A hose pack rises from the floor to a turning robot turret and must be held clear of everything on the base, so 300 of these arms a year carry its clip. The turret offers a flat upright pad with two M8 threads 44 mm apart on a level line; from the midpoint between them the clip's centre lies 189 mm out and 85 mm up, on the side facing away from the pad. The clip takes two M5 screws 52 mm apart on a line 70° above the horizontal, so that the hose dips outward by 20°, and a snagged hose or a hand may pull with 200 N in any direction, among weld spatter.

Both interfaces lie in parallel planes, so a flat plate can join them without a bend. It is laser-cut from 7.94 mm S235 and painted.

The worst pull is square to the plate. The clip is 187 mm from the nearer M8 screw, and the plate is at least 36 mm wide all the way. That gives 200 × 187 / (36 × 7.94² / 6) = 99 MPa, well under the 235 MPa yield. At half the thickness the stress would be four times as high, and the plate would bend for good.

The outline is a band drawn tightly around four circles: 18 mm radius at the M8 holes and 12 mm at the clip's screws. It has no inside corners where a crack could start.

The M5 holes are tapped straight into the plate. Its thickness gives nearly ten threads, so the clip needs no nuts behind it.

The model, in OpenSCAD:

```openscad
// Pack arm. The origin lies on the turret's axis at floor level: x runs out toward the clip, y away from the pad, z up.
// The midpoint between the two M8 threads, on the pad's face, is PACK_PAD.

$fn = 96;

CLEARANCE = 9;  // M8
THREAD = 5;     // M5
PACK_PAD = [-14, 155, 205];
PACK_SCREW_X = 22;
PACK_ARM_T = 7.94;
PACK_CLIP_AT = [175, 290];
PACK_DIP = 20;
CLIP_REACH = 26;

function polar(r, angle) = r * [cos(angle), sin(angle)];

// Spots are (x, z).
PACK_SPOTS = [for (u = [-PACK_SCREW_X, PACK_SCREW_X]) [PACK_PAD[0] + u, PACK_PAD[2]]];
PACK_CLIP_SPOTS = [for (u = [-CLIP_REACH, CLIP_REACH]) PACK_CLIP_AT + polar(u, 90 - PACK_DIP)];

outside = PACK_PAD[1] + PACK_ARM_T;

module circles(spots, d) {
    for (spot = spots)
        translate(spot) circle(d = d);
}

// The outline of a band round the screws and the clip's threads.
module blank() {
    hull() {
        circles(PACK_SPOTS, 36);
        circles(PACK_CLIP_SPOTS, 24);
    }
}

module arm() {
    translate([0, outside, 0])
        rotate([90, 0, 0])
            linear_extrude(height = PACK_ARM_T)
                difference() {
                    blank();
                    circles(PACK_SPOTS, CLEARANCE);
                    circles(PACK_CLIP_SPOTS, THREAD);
                }
}

arm();
```
